Each rotor of a toy quadcopter is driven by a small motor through one pair of gears. Design the part that holds motor and rotor bearings in line; 400,000 a year. The datum is the rotor's axis, with x outward and z = 0 on the mounting face.

- Two bushes, 4 mm outside and 2 mm long: the lower starts at z = 0, the upper ends at z = 20.2.
- The motor is 8 x 16.5 mm, shaft down, at x = -11.12, its front face at z = 1.2. It goes in from above with a 3.8 mm pinion already fitted. The gears stand only 0.02 mm beyond their theoretical distance.
- Two bosses for 1.7 mm screws at x = -9.5, y = ±7.8, and a 1.5 mm peg at x = -18.2.
- The gear wheel turns just below z = 0.
- Lift is 0.45 N upward on the lower bush; the motor stalls at 4.1 mN m.
- Workers only press and screw; nothing is adjusted. Garden damp must not shift the mesh.

The gear distance decides this part. Motor seat and bearing tower are one acetal moulding, so 11.12 mm doesn't depend on assembly. The lower bush's seat opens downward and the motor's upward, so the mould's halves must line up well. Acetal takes up little water.

A 1.2 mm plate carries the tower and a cup with 0.9 mm walls, and an upright rib ties the two together. The cup grips the motor at 7.95 mm over its lowest 2.8 mm, then widens to guide it in. Three crush ribs stop the can from turning if the seat comes out wide. A 4.8 mm hole below lets the fitted pinion through.

Each bush has a 3.95 mm seat, 2 mm deep, ending at a shoulder. Lift therefore pushes the lower bush further into its seat.

The screws sit in two ears beside the motor, and the peg's hole at the tail steadies the far end.

CAD program (CadQuery, mm):

```python
"""Motor carrier. Holds the motor and both bushes. The rotor's axis is z, and heights are those in the aircraft: the mounting face, z = 0 in the brief, is at z = 6.8 here."""

import math
import cadquery as cq

BOSS_DRAFT = 1
PIN_DRAFT = 0.6
CLEAR_D = 1.9
BOSS_D = 3.5
MODULE = 0.3
WHEEL_TEETH = 64
PINION_TEETH = 10
MESH_EASE = 0.02  # the centres stand so much further apart: the contact ratio is 1.4, and 1.1 at the widest of tolerance, play and heat
MOTOR_X = -MODULE * (WHEEL_TEETH + PINION_TEETH) / 2 - MESH_EASE
MOTOR_D = 8
MOTOR_Z = 8
CRUSH_RIB_D = 0.8
CRUSH = 0.1
BUSH_D = 4
BUSH_L = 2
PRESS = 0.05
LEAD_IN = 0.3
CARRIER_Z, CARRIER_T, CARRIER_TOP, TOWER_D, TOWER_BORE = 6.8, 1.2, 27, 5.6, 3
CUP_TOP, CUP_WALL, CUP_GRIP, PINION_HOLE_D = 14.5, 0.9, 2.8, 4.8
EAR_AT, EAR_D, TAIL_X, TAIL_PEG_D = (-9.5, 7.8), 4, -18.2, 1.5


def slope(degrees):
    return math.tan(math.radians(degrees))


def post(d, tip, root, x=0):
    """A round post or cored hole along z: d across at its tip, and wider by the draft at its root."""
    height = abs(tip - root)
    way = 1 if tip > root else -1
    return cq.Workplane(obj=cq.Solid.makeCone(
        d / 2 + height * slope(PIN_DRAFT), d / 2, height, cq.Vector(x, 0, root), cq.Vector(0, 0, way)
    ))


def lead_in(d, mouth, way, depth=LEAD_IN, x=0):
    """A chamfer at the mouth of a hole that runs up (way 1) or down (-1)."""
    return cq.Workplane(obj=cq.Solid.makeCone(
        d / 2 + depth * 0.6, d / 2 - 0.02, depth, cq.Vector(x, 0, mouth), cq.Vector(0, 0, way)
    ))


plate_top = CARRIER_Z + CARRIER_T
x, y = EAR_AT
ears = [(x, y), (x, -y)]

carrier = (
    cq.Workplane("XY", origin=(0, 0, CARRIER_Z))
    .polyline([(0, 2.6), (x + 1, y + 0.6), (x - 1, y), (TAIL_X, 1.5), (TAIL_X, -1.5), (x - 1, -y), (x + 1, -y - 0.6), (0, -2.6)])
    .close()
    .extrude(CARRIER_T)
    .pushPoints(ears).circle(EAR_D / 2).extrude(CARRIER_T)
    .pushPoints([(TAIL_X, 0)]).circle(BOSS_D / 2 - 0.15).extrude(CARRIER_T)
    .pushPoints(ears).circle(CLEAR_D / 2).cutBlind(CARRIER_T)
    .pushPoints([(TAIL_X, 0)]).circle((TAIL_PEG_D + 0.2) / 2).cutBlind(CARRIER_T)
)

# tower, motor cup and the web between them
web = (
    cq.Workplane("XY", origin=(MOTOR_X / 2, 0, plate_top))
    .rect(-MOTOR_X, 1.2)
    .extrude(CUP_TOP - 1 - plate_top, taper=BOSS_DRAFT)
)
carrier = (
    carrier
    .union(post(TOWER_D, CARRIER_TOP, CARRIER_Z))
    .union(post(MOTOR_D + 2 * CUP_WALL, CUP_TOP, CARRIER_Z, MOTOR_X))
    .union(web)
)

# motor seat
seat = cq.Workplane("XY", origin=(MOTOR_X, 0, MOTOR_Z))
carrier = (
    carrier
    .cut(seat.circle((MOTOR_D - PRESS) / 2).extrude(CUP_GRIP))
    .cut(post(MOTOR_D - PRESS, MOTOR_Z + CUP_GRIP, CUP_TOP, MOTOR_X))
    .cut(lead_in(MOTOR_D, CUP_TOP, -1, 0.5, MOTOR_X))
    .cut(cq.Workplane("XY", origin=(MOTOR_X, 0, CARRIER_Z)).circle(PINION_HOLE_D / 2).extrude(MOTOR_Z - CARRIER_Z))
)

# crush ribs keep the can from turning in a seat that comes out wide
rib_at = (MOTOR_D + CRUSH_RIB_D) / 2 - CRUSH
rib_tip = cq.Solid.makeCone(CRUSH_RIB_D / 2, CRUSH, 1)
ribs = seat.polarArray(rib_at, 60, 360, 3).circle(CRUSH_RIB_D / 2).extrude(CUP_TOP - 2 - MOTOR_Z)
rib_tips = (
    cq.Workplane("XY", origin=(MOTOR_X, 0, CUP_TOP - 2))
    .polarArray(rib_at, 60, 360, 3)
    .eachpoint(lambda loc: rib_tip.moved(loc), True)
)
carrier = carrier.union(ribs).union(rib_tips)

# tower bore, with a bush seat at each end
carrier = carrier.cut(post(TOWER_BORE, CARRIER_Z, CARRIER_TOP))
for mouth, way in ((CARRIER_Z, 1), (CARRIER_TOP, -1)):
    bush = cq.Workplane("XY", origin=(0, 0, mouth)).circle((BUSH_D - PRESS) / 2).extrude(way * BUSH_L)
    carrier = carrier.cut(bush).cut(lead_in(BUSH_D - PRESS, mouth, way))

result = carrier
```
